An open toothed belt is joined into a loop where it is fixed to a machine's carriage. This part holds the two belt ends inside a channel that is drawn down over it. Two drives use it, so 600 a year.

The belt is 15 mm wide with a 3 mm pitch, and its back is 1.3 mm thick. The channel is 40 mm long, 8.2 mm wide and 15.7 mm deep. The belt's back lies against one wall. Two M3 screws come through the channel's floor, 10 mm to each side of its middle and 5.2 mm from that wall. They must be able to pull the channel fully down.

The two belt ends pull in turn, each with up to about 150 N. The ends must not creep, or the machine loses its position.

Creep is ruled out by form, not by friction: the teeth sit in grooves. The plate is 40 mm long and has fourteen of them at 3 mm pitch, 2 mm wide and 1.1 mm deep; six hold each end of the belt. At 150 N that is 25 N a tooth, which aluminium takes easily. I mill it from 6061-T6; the grooves are straight cuts right across the edge.

The other two let the belt seat. Its seventh tooth on each side stands 19.5 mm from the middle and needs 1.1 mm of depth there. With only twelve grooves the last 2.5 mm of the plate at each end would be solid, and the tooth would land on them. So the outer two grooves start 18.5 mm from the middle and run out through the plate's ends. They only clear the belt; six teeth still hold each end.

The plate is 7 mm thick. With the belt's 1.3 mm back this makes 8.3 mm in an 8.2 mm channel, so the back is squeezed by 0.1 mm and the teeth cannot lift out. Its height is 15.3 mm, 0.4 mm less than the channel's depth, so it stays inside the rim when the screws have drawn the channel's floor onto it.

The two M3 threads stand 4 mm behind the toothed face, close to the middle, with about 1.4 mm of metal to the groove bottoms.

CAD program (CadQuery, mm):

```python
"""Clamp plate. y = 0 is the toothed face, 1.2 mm from the wall behind the belt; z = 0 is the side that meets the channel's floor."""

import cadquery as cq

PITCH = {3: 0.5, 4: 0.7, 5: 0.8, 6: 1, 8: 1.25}
CORE = {3: 2.5, 4: 3.3, 5: 4.2, 6: 5, 8: 6.8}


def both(a):
    return (-a, a)


def grid(xs, ys):
    return [(x, y) for x in xs for y in ys]


HTD3M = dict(pitch=3, groove=(2, 1.1), clamp=18.5)
CLAMP_L = 40
CLAMP_SLOT = 8.2
CLAMP_WEB = 2.8
JAW_T = 7
JAW_SCREWS = grid(both(10), (3 - CLAMP_SLOT,))


def about(middle, spots):
    return [(middle[0] + x, middle[1] + y) for x, y in spots]


def tap(body, points, m, depth):
    top = cq.Workplane("XY")
    body = body.copyWorkplane(top).pushPoints(points).circle(m / 2).cutBlind(-depth)
    return body.copyWorkplane(top).pushPoints(points).circle(CORE[m] / 2).cutBlind(-(depth + 3 * PITCH[m]))


belt = HTD3M
height = belt["clamp"] - CLAMP_WEB - 0.4
groove_w, groove_d = belt["groove"]

plate = cq.Workplane("XY").center(0, -JAW_T / 2).rect(CLAMP_L, JAW_T).extrude(-height)

grooves = (
    cq.Workplane("XY")
    .center(0, -groove_d / 2)
    .rarray(belt["pitch"], 1, CLAMP_L // belt["pitch"] + 1, 1)  # the outer two run out through the ends and only clear the belt
    .rect(groove_w, groove_d)
    .extrude(-height)
)
plate = plate.cut(grooves)

plate = tap(plate, about((0, CLAMP_SLOT - JAW_T), JAW_SCREWS), 3, 6.5)

result = plate
```
